This is the front window of a sealed red stop lamp on an off-road vehicle; 20,000 are needed a year. Datum: the joint plane with the lamp body, z forwards, origin at the centre.

1. It joins the body's edge, 256.5 × 32.5 mm with 4 mm corners, permanently and watertight. A lip on the body, 3 mm high, stands 2.5 mm inside that outline.
2. Behind it lie 18 red LEDs with 120° beams, at 13 mm pitch along y = 0, on a board 244 × 25 mm whose front is at z = 6.6.
3. When hot and at low voltage each LED gives only 1 cd. The lamp must still reach 25 cd straight ahead, yet look dark when off.
4. The pocket round it measures 258.5 × 33.5 mm at z = 0 and opens forwards from z = 15. Nothing may pass z = 24.
5. It bears a 250 N push, flying stones, sun, and -30 to +65 °C.

Stones and a 250 N push call for polycarbonate, injection moulded in a polished tool, with a UV-stable smoke tint that passes 60 % of red light. Bare LEDs would then give only 18 × 1 × 0.6 = 11 cd. So the inside carries a Fresnel cell, 12 mm across, in front of each LED. With an estimated gain of 3.5 the lamp reaches about 38 cd, still to be tested.

Each cell has three prism rings of 12, 20 and 24°, none deeper than 0.7 mm, so the wall stays nearly even and the tool releases.

The wall is 2.3 mm, which leaves 0.2 mm to the body's lip and a flat edge to weld. The skirt has 1.5° of draft. The face is crowned to a 140 mm radius and leans 4°, with a 3 mm round at its edge. Three upright ribs near each end stand about 1.7 mm proud, within the room in front.

The model, in FreeCAD:

```python
"""Lens."""

import FreeCAD as App
import Part
from FreeCAD import Vector
from math import cos, radians, sin, tan

LENS_WIDTH, LENS_HEIGHT, LENS_CORNER, LENS_ROUND, LENS_DRAFT = 256.5, 32.5, 4, 3, 1.5
LENS_DEPTH, LENS_LEAN, LENS_CROWN, LENS_BOW = 19.3, 4, 140, 16000  # the face's middle, its lean, and its radii upright and lengthwise
RIB_GROUPS, RIB_PITCH, RIB_WIDTH, RIB_BLEND, RIB_ROUND = 212, 8.7, 3.8, 3, 0.6
RIB_SIDE = [(12.5, 18), (7.5, 21), (-2, 20.6), (-9.5, 19.6), (-13.5, 16.5)]  # y, z
FACETS, RING, RING_DRAFT, CELL_RISE = (12, 20, 24), 1.5, 6, 0.25  # prism rings before each LED gather its light to 15 degrees each way
UNIT_WALL = 2.3
LED_PITCH, STRINGS, LEDS_A_STRING = 13, 6, 3
LEDS = [LED_PITCH * (n - (STRINGS * LEDS_A_STRING - 1) / 2) for n in range(STRINGS * LEDS_A_STRING)]


def slope(angle):
    return tan(radians(angle))


def unit_outline(inset=0, z=0):
    """The outline that lens and body share at the weld."""
    corner = max(LENS_CORNER - inset, 0.5)
    x = LENS_WIDTH / 2 - inset - corner
    y = LENS_HEIGHT / 2 - inset - corner
    radius = corner - z * slope(LENS_DRAFT)  # the draft narrows it above the weld
    arcs = [
        Part.makeCircle(radius, Vector(cx, cy, z), Vector(0, 0, 1), 90 * n, 90 * (n + 1))
        for n, (cx, cy) in enumerate([(x, y), (-x, y), (-x, -y), (x, -y)])
    ]
    edges = []
    for arc, following in zip(arcs, arcs[1:] + arcs[:1]):
        start = arc.valueAt(arc.LastParameter)
        end = following.valueAt(following.FirstParameter)
        edges += [arc, Part.makeLine(start, end)]
    return Part.Wire(edges)


def lens_dome(inset=0):
    """A drafted skirt under a crowned face."""
    lean = radians(LENS_LEAN)
    centre = Vector(0, LENS_CROWN * sin(lean), LENS_DEPTH - inset - LENS_CROWN * cos(lean))
    left, top, right = [
        centre + Vector(0, LENS_CROWN * sin(radians(a)), LENS_CROWN * cos(radians(a)))
        for a in (-20, 0, 20)
    ]
    arc = Part.Arc(left, top, right).toShape()
    crown = Part.Face(Part.Wire([arc, Part.makeLine(right, centre), Part.makeLine(centre, left)]))

    # one degree of the bow each way is longer than the lens
    pivot, axis = Vector(0, 0, -LENS_BOW), Vector(0, 1, 0)
    face = crown.rotated(pivot, axis, -1).revolve(pivot, axis, 2)

    skirt = Part.makeLoft([unit_outline(inset), unit_outline(inset, LENS_DEPTH + 1)], True, True)
    dome = skirt.common(face)
    front = max(dome.Faces, key=lambda f: f.CenterOfMass.z)
    return dome.makeFillet(LENS_ROUND - inset, front.Edges)


outside, inside = lens_dome(), lens_dome(UNIT_WALL)

side = Part.Face(Part.makePolygon([Vector(-RIB_WIDTH / 2, y, z) for y, z in [*RIB_SIDE, RIB_SIDE[0]]]))
rib = side.extrude(Vector(RIB_WIDTH, 0, 0))
blends = [
    e for e in rib.Edges
    if abs(e.CenterOfMass.x) < 0.01
    and RIB_SIDE[-1][0] + 0.01 < e.CenterOfMass.y < RIB_SIDE[0][0] - 0.01
]
rib = rib.makeFillet(RIB_BLEND, blends)
rounds = [
    e for e in rib.Edges
    if abs(e.CenterOfMass.x) > RIB_WIDTH / 2 - 0.01 and e.Length < LENS_HEIGHT / 2
]
rib = rib.makeFillet(RIB_ROUND, rounds)

# Fresnel cell
prisms = []
for n, facet in enumerate(FACETS, 1):
    rise = RING * slope(facet)
    prisms += [(n * RING, 0), (n * RING + rise * slope(RING_DRAFT), -rise)]
edge = (len(FACETS) + 1) * RING
profile = [(0, 0), *prisms, (edge, 0), (edge + CELL_RISE, 3 * CELL_RISE), (0, 3 * CELL_RISE), (0, 0)]
cell = Part.Face(Part.makePolygon([Vector(x, 0, z) for x, z in profile]))
cell = cell.revolve(Vector(0, 0, 0), Vector(0, 0, 1), 360)
cell = cell.rotated(Vector(0, 0, 0), Vector(1, 0, 0), LENS_LEAN)

ribs = [
    rib.translated(Vector(group * RIB_GROUPS / 2 + n * RIB_PITCH, 0, 0))
    for group in (-1, 1)
    for n in (-1, 0, 1)
]
cells = [
    cell.translated(Vector(x, 0, LENS_DEPTH - UNIT_WALL - CELL_RISE - x ** 2 / (2 * LENS_BOW)))
    for x in LEDS
]
lens = outside.multiFuse(ribs).cut(inside).multiFuse(cells).removeSplitter()

result = lens
Part.show(result)
```
